At the tip of a small actuator's push rod, a 4 mm cross pin in a fork for a 6 mm tongue passes on 200 N of push or pull and, at times, 30 N sideways. The pin's axis lies 5 mm ahead of the rod's end face. The rod is 9 mm across and offers a 7.25 mm counterbore 4.5 mm deep, then an M7 x 0.75 thread down to 20.5 mm; inside it a turning 4 mm screw comes within 10.5 mm of the end face and must not be touched. Plan for 20,000 pieces a year, used indoors at -10 to +50 °C.

At this volume a moulded thread saves a turned part, so the eye is one injection moulding in PA6-GF30. Its head keeps the rod's 9 mm diameter, with two flats 6 mm apart for the fork and a 4.1 mm hole. A full round collar, 1.8 mm long, seats on the rod's end.

The stud is 19 mm long, so it uses most of the rod's thread without bottoming. The turning screw reaches 8.5 mm into it. I core it out from 4.6 mm at the tip with generous draft, and the core is still 4.3 mm wide where the screw ends.

That leaves a ring of 12.4 mm² at the thread's root, and 200 N puts 16 MPa on it. Beside the pin hole, 25 mm² remains, at 8 MPa.

The model, in OpenSCAD:

```openscad
/* Eye. */

$fn = 96;

PIN_HOLE_D = 4.1;  // takes an M4 screw or a 4 mm pin
DRAFT = 0.5;  // degrees; the core has twice this on each side, and the other walls are straight
SLOPE = tan(DRAFT);
ROD_D = 9;
EYE_X = 122.5;
STUD_D = 7;
STUD_PITCH = 0.75;
STUD_L = 19;
EYE_L = 8.5;
EYE_W = 6;
EYE_COLLAR = 1.8;
EYE_R = 0.4;
FRONT_PIN_X = 127.5;
EYE_CORE_D = 4.6;  // the lead screw's tip enters it
EYE_CORE_L = 20;
eps = 0.01;

// Flat-sided tongue, rounded at its upright corners and around its top
module tongue() {
    bottom = EYE_COLLAR - eps;
    translate([0, 0, bottom])
        hull()
            for (a = [0 : 7.5 : 90])
                linear_extrude(EYE_L - bottom - EYE_R * (1 - sin(a)))
                    offset(r = EYE_R * cos(a))
                        intersection() {
                            circle(ROD_D / 2 - EYE_R);
                            square([EYE_W - 2 * EYE_R, ROD_D], center = true);
                        }
}

// Collar and stud, with a chamfer at the stud's tip
module collar_and_stud() {
    c = STUD_PITCH / 2;
    rotate_extrude()
        polygon([
            [0, -STUD_L],
            [STUD_D / 2 - c, -STUD_L],
            [STUD_D / 2, -STUD_L + c],
            [STUD_D / 2, 0],
            [ROD_D / 2, 0],
            [ROD_D / 2, EYE_COLLAR],
            [0, EYE_COLLAR]
        ]);
}

module eye() {
    difference() {
        union() {
            tongue();
            collar_and_stud();
        }
        translate([0, 0, FRONT_PIN_X - EYE_X])
            rotate([0, 90, 0])
                cylinder(d = PIN_HOLE_D, h = ROD_D, center = true);
        // Cored stud
        translate([0, 0, -STUD_L - eps])
            cylinder(
                r1 = EYE_CORE_D / 2 + 2 * SLOPE * eps,
                r2 = EYE_CORE_D / 2 - 2 * SLOPE * EYE_CORE_L,
                h = EYE_CORE_L + eps
            );
    }
}

eye();
```
